A sprung drive wheel's carrier slides up and down on a pair of these rods, each held upright between two steel bars whose facing surfaces are 163.5 mm apart and have 16 H7 seats, 4 deep, with an M8 screw through the middle. Measured from the lower bar's top, the carrier's two flanged sintered bushes (bore 16) reach from 15 to 81 mm at mid-travel and move 10 mm either way, against 5 mm rubber washers at both ends, while a coil spring of 29 mm inside diameter surrounds the rod from 78 mm to the upper bar. A bush presses sideways with up to 300 N and the upper washer with 320 N, indoors and dry; 400 rods a year.

The rod is guide, end stop and spacer in one, so I turn it from C45 bar, then induction-harden and grind it where the bushes run. The running diameter is 15.96 mm, which gives 0.04 mm of play in the bushes.

At 96 mm it steps up to 22 mm: 81 for the bush, 10 for travel and 5 for the washer. This head stops the washer, clears the spring by 3.5 mm all round, and its top face seats on the upper bar. The spigot above is 3.5 mm long in a 4 mm seat, so the shoulder always lands first. The foot fills the lower seat.

Taken at mid-span, 300 N gives 300 x 163.5 / 4 = 12.3 N m. At the grinding undercut, 15.36 mm across, that is 35 MPa. Both ends are tapped M8, 23 mm deep, and two flats 19 mm apart take a spanner while the upper screw is tightened, before the spring goes on and covers them. The head, clamped to the upper bar by then, keeps the rod from turning while the lower screw is tightened.

The model, in build123d:

```python
"""Guide rod. z = 0 is the top of the low bar; the foot and the spigot stand in the bars' seats."""

import math
from build123d import *

SKIN = 1.5
THICK = 6
PITCH = {3: 0.5, 4: 0.7, 5: 0.8, 6: 1, 8: 1.25}
DECK = 213
FLOOR_Z = 30
TOP_Z = DECK - SKIN - THICK
WHEEL_D = 150
AXLE_Z = WHEEL_D / 2
CARRIER = (140, 40, 60)
CARRIER_TOP = AXLE_Z + CARRIER[2] / 2
ROD_D = 16
ROD_PLAY = 0.04
ROD_HEAD = 22
ROD_RELIEF = 2.5
ROD_THREAD = 23
ROD_FLATS = (19, 12)
ROD_SEAT, ROD_SPIGOT, LEAD_IN = 4, 3.5, 0.5  # the rods' ends stand in seats that are bored in both bars, H7
BUSH_FLANGE = (28, 3)
TRAVEL = 10
BUFFER_T = 5
TOP_BAR_T = 15
SHIM = (30, 35, 3)
ROD_FOOT = FLOOR_Z - SHIM[2]
ROD_L = TOP_Z - TOP_BAR_T - ROD_FOOT
ROD_STEP = CARRIER_TOP + BUSH_FLANGE[1] + TRAVEL + BUFFER_T - ROD_FOOT
DOWN = (0, 0, -1)
ON = (Align.CENTER, Align.CENTER, Align.MIN)
BOTH = (-1, 1)


def tan(angle):
    return math.tan(math.radians(angle))


def facing(point, way, x_way=None):
    """A place whose z points that way."""
    return Plane(origin=point, x_dir=x_way, z_dir=way).location


def outline(plane, corners):
    """A sketch through corners (u, v) or (u, v, radius)."""
    with BuildSketch(plane) as sketch:
        Polygon(*(c[:2] for c in corners), align=None)
        for u, v, radius in (c for c in corners if len(c) == 3):
            fillet(sketch.vertices().sort_by_distance((u, v, 0))[0], radius)
    return sketch.sketch


def block(xs, ys, zs, mode=Mode.ADD):
    with Locations((sum(xs) / 2, sum(ys) / 2, sum(zs) / 2)):
        Box(*(abs(b - a) for a, b in (xs, ys, zs)), mode=mode)


def holes(places, d, depth=12):
    """Holes down from the places. One of a thread's own diameter is tapped."""
    with Locations(*places), Locations((0, 0, -depth)):
        Cylinder(d / 2, depth + 0.5, align=ON, mode=Mode.SUBTRACT)


def turned(profile):
    """The half section (radius, z) of a round piece, to be revolved about z."""
    return outline(Plane.XZ, profile)


def blind_thread(places, d, depth):
    """A tapped hole, and the core hole that runs on under it."""
    core, deep = core_hole(d, depth)
    holes(places, d, depth)
    holes(places, core, deep)
    with Locations(*places), Locations((0, 0, -deep)):
        Cone(core / 2, 0, core / 2 / tan(59), rotation=(180, 0, 0), align=ON, mode=Mode.SUBTRACT)


def core_hole(d, depth):
    return round(d - PITCH[d] + 0.01, 1), depth + 4 * PITCH[d]


r, head, relief, top = (ROD_D - ROD_PLAY) / 2, ROD_HEAD / 2, ROD_STEP - ROD_RELIEF, ROD_L + ROD_SPIGOT  # undercut DIN 509 E 0.6 x 0.3
with BuildPart() as rod:
    revolve(turned([(0, -ROD_SEAT), (r - LEAD_IN, -ROD_SEAT), (r, LEAD_IN - ROD_SEAT), (r, relief), (r - 0.3, relief + 1.1), (r - 0.3, ROD_STEP, 0.6), (head, ROD_STEP),
                    (head, ROD_L), (r, ROD_L), (r, top - LEAD_IN), (r - LEAD_IN, top), (0, top)]), Axis.Z)
    for s in BOTH:  # flats for a spanner
        block((-head, head), (s * ROD_FLATS[0] / 2, s * ROD_HEAD), (ROD_L - ROD_FLATS[1], ROD_L), Mode.SUBTRACT)
    blind_thread([Pos(0, 0, top), facing((0, 0, -ROD_SEAT), DOWN)], 8, ROD_THREAD)

result = rod.part
```
